At each hip of a load-carrying exoskeleton, an 18 mm pin passes through a 3 mm plate and ends 0.4 mm beyond the plate's rear face, with an M5 thread in its end. We need the piece that closes this end: it keeps the plate from working off the pin and keeps sand out of the joint. The leg's load crosses the pin and not this piece, which sees only side thrust and knocks. Clothing and pack straps rub over it outdoors, in rain and mud, so nothing may catch. We build 400 a year.

The cap has to overlap an 18 mm hole without clamping the plate. At 24 mm diameter it covers 3 mm of plate all round. Its flat underside seats on the pin's end, 0.4 mm clear of the plate, so the plate isn't squeezed. Left open, that gap would let in sand finer than 0.4 mm, and thin cloth could catch in it. So a ring of soft closed-cell foam, 18 mm inside, 23 mm outside and 1 mm thick, is slipped over the pin's end before the cap goes on. The cap squeezes it to 0.4 mm, which fills the gap, and it is too soft to clamp the plate.

It is turned from 6061 bar, since it bears little and a lathe makes every face. An M5 countersunk screw sits flush in a 90° seat 11.2 mm across. That head sets the height of 4.5 mm, which leaves a 1.65 mm straight land under the cone. From a flat 14 mm across, the top slopes to a rim 2 mm high, so straps slide over it. The rim's upper edge is rounded to 1 mm, since a sharp turned edge would fray them.

The part in build123d (millimetres):

```python
"""Abduction cap."""

import math
from build123d import *

CLEAR = {4: 4.5, 5: 5.5, 8: 9}               # clearance holes
CAP_RIM, CAP_ROUND = 2, 1                   # the rim's height, and the round of its upper edge
CAP_H, CSK_D = {5: 4.5, 8: 5}, {5: 11.2, 8: 17.92}        # by the cap's screw, ISO 10642
ABDUCT_CAP_D = 24                            # covers a foam ring, 18 x 23 x 1, squeezed to 0.4 on the plate


def outline(corners):
    """A face from corners (x, y, radius)."""
    edges, ends = [], []
    for k, (x, y, r) in enumerate(corners):
        p = Vector(x, y)
        a, b = ((Vector(*corners[(k + i) % len(corners)][:2]) - p).normalized() for i in (-1, 1))
        half = math.radians(a.get_angle(b)) / 2
        ends.append((p + a * (r / math.tan(half)), p + b * (r / math.tan(half))))
        if r:
            edges.append(Edge.make_three_point_arc(ends[-1][0], p + (a + b).normalized() * (r / math.sin(half) - r), ends[-1][1]))
    edges += [Edge.make_line(p[1], q[0]) for p, q in zip(ends, ends[1:] + ends[:1])]
    face = Face(Wire(edges))
    return face if face.normal_at().Z > 0 else -face


def cap_profile(d, screw):
    r, h, hole, sunk = d / 2, CAP_H[screw], CLEAR[screw] / 2, CSK_D[screw] / 2
    return [(hole, h - sunk + hole), (sunk, h), (max(r - 9, 7), h), (r, CAP_RIM, CAP_ROUND), (r, 0.3), (r - 0.3, 0), (hole, 0)]


d = ABDUCT_CAP_D
screw = 5
profile = cap_profile(d, screw)

with BuildPart() as part:
    with BuildSketch(Plane.XZ):
        add(outline([(*p, 0)[:3] for p in profile]))
    revolve(axis=Axis.Z)

result = part.part
```
